At the back of a servo motor, loose signal wires lie round a spinning nut. Something has to keep them apart. Heights are from the resolver's rear face.

- Resolver: a fixed neck 33 mm across, 5 mm long below that face. Clamps reach in to radius 17, up to −3 mm; their screws and washers stand outside radius 18.9.
- Turning at 3000 rpm: a nut 15 mm across flats and 2.5 high, and a 12 mm shaft end that stands 3.4 high.
- A socket with its plug, 8 mm wide, stands at the neck's edge from radius 15.5 to 20.5 and rises to 4.7 mm. Its six wires run round the outside.
- The motor's cover closes the space at 5.5 mm.
- It must come off when the bearings are changed. Air there reaches about 100 °C.
- One per motor, 2,000 a year.

The room is 5.5 mm high and the shaft needs 3.4 of it, so the guard is a shallow closed cap, 1.2 mm thick in roof and skirt and 1.4 to 1.8 mm in the sloping side between them. It is moulded in PA6 with glass, which insulates and stands the heat.

Its skirt reaches 2.5 mm down over the neck with 0.3 mm of play and ends 0.5 mm above the clamps. An inner step rests on the resolver's face and sets the height. The roof's underside is then 4 mm up, 0.6 mm clear of the shaft. The top lies at 5.2 mm, so the closed cover keeps the cap from lifting off.

The sides slope in to 26 mm at the top, which gives the wires room to run round. A notch, 8.6 mm wide at its top, straddles the socket. It need only rise to 2.9 mm, because above that the sloping wall has already passed inside the plug.

The part in CadQuery (millimetres):

```python
"""Resolver guard."""

import cadquery as cq

RESOLVER_NECK_D = 33
OUTLET = (5, 8, 5)
GUARD_WALL, GUARD_GRIP, GUARD_H, GUARD_TOP_D = 1.2, 2.5, 5.2, 26
GUARD_NOTCH_Z = 2.9
GUARD_PLAY = 0.3


def bore(profile, radius):
    """The room inside a turned profile, its top edge rounded."""
    return (
        cq.Workplane("XZ")
        .polyline([(0, profile[0][1]), *profile, (0, profile[-1][1])])
        .close()
        .revolve(360, (0, 0), (0, 1))
        .faces(">Z")
        .edges()
        .fillet(radius)
    )


def guard_room():
    """The inside of the guard, and the notch for the resolver's socket and plug; z = 0 lies on the resolver's rear face."""
    grip, half = (RESOLVER_NECK_D + GUARD_PLAY) / 2, OUTLET[1] / 2 + 0.3
    room = bore([(grip + 0.1, -GUARD_GRIP), (grip, 0), (grip - 1, 0), (GUARD_TOP_D / 2 - 0.7, GUARD_H - GUARD_WALL)], 0.6)
    notch = [(-half - 0.2, -GUARD_GRIP), (half + 0.2, -GUARD_GRIP), (half, GUARD_NOTCH_Z), (-half, GUARD_NOTCH_Z)]
    return room.union(cq.Workplane("YZ").polyline(notch).close().extrude(grip + GUARD_WALL + 1))


rim = (RESOLVER_NECK_D + GUARD_PLAY) / 2 + GUARD_WALL
guard = bore([(rim + 0.1, -GUARD_GRIP), (rim, 0.4), (GUARD_TOP_D / 2, GUARD_H)], 1.8).cut(guard_room())

result = guard
```
